A steered wheel unit hangs from a crossed roller bearing under a fixed steel plate. This part sits between bearing and plate and puts them on one axis. Datum: the bearing's upper face, z = 0, in mm.

- Inner ring, fixed: bore 80, outer edge 124, ten M5 threads on a circle of 97.
- Outer ring, turning: from 124 to 165 across, flush with the inner ring. It needs at least 2 of air below the plate.
- Plate: 10 thick, centring bore 60, ten screws on the same circle of 97. Nothing may stand above its top.
- A cable tube, 40 across, turns in the middle.
- Load: 1.5 kN upward, with a tilting moment of 250 N m.
- Dry, indoors; 120 a year.

Centring two bores of different size and keeping a gap are jobs for one turned ring. It has a spigot of 79.98 for the bearing, a collar of 112 and a spigot of 59.96 for the plate. All are cut on one axis, so the plate needs only one accurate bore for the bearing.

The collar is 3 thick and sets the gap above the turning ring. At 112 across it stays on the fixed ring, 6 mm inside its edge. Both spigots are 6 long, so the upper one ends 4 below the plate's top. The 50 bore leaves 5 mm round the cable tube.

Ten 5.5 holes in the collar let the plate's screws run through into the bearing, so the hub needs no fasteners of its own. The collar is only squeezed. The tilting moment adds 2.5 N/mm² at its rim, so plain S235 is enough.

The part in OpenSCAD (millimetres):

```openscad
// Bearing hub. Centres the slewing bearing's inner ring in the drive plate and holds the outer ring clear.
// Here z = 0 is the lower end of the bearing's spigot, 6 below the bearing's upper face.

$fn = 192;

SLEW_BORE = 80;
SLEW_INNER = 97;
SLEW_HOLES = 10;
SLEW_SPACER = 3;
HUB_SPIGOT = 60;
PLAY = 0.04;
EASE = 0.5;
CLEARANCE_M5 = 5.5;

FLANGE = 112;
BORE = 50;
SPIGOT_LENGTH = 6;
HEIGHT = 2 * SPIGOT_LENGTH + SLEW_SPACER;
eps = 0.01;

// The half section of the hub, with a chamfer on every outer corner.
module section() {
    lower = (SLEW_BORE - 0.02) / 2;
    flange = FLANGE / 2;
    upper = (HUB_SPIGOT - PLAY) / 2;
    bore = BORE / 2;
    z1 = SPIGOT_LENGTH;
    z2 = z1 + SLEW_SPACER;

    polygon([
        [lower - EASE, 0], [lower, EASE], [lower, z1],
        [flange - EASE, z1], [flange, z1 + EASE],
        [flange, z2 - EASE], [flange - EASE, z2],
        [upper, z2], [upper, HEIGHT - EASE], [upper - EASE, HEIGHT],
        [bore + EASE, HEIGHT], [bore, HEIGHT - EASE],
        [bore, EASE], [bore + EASE, 0]
    ]);
}

module slew_inner_holes() {
    for (k = [0 : SLEW_HOLES - 1])
        rotate([0, 0, k * 360 / SLEW_HOLES])
            translate([SLEW_INNER / 2, 0, -eps])
                cylinder(d = CLEARANCE_M5, h = HEIGHT + 2 * eps);
}

difference() {
    rotate_extrude() section();
    slew_inner_holes();
}
```
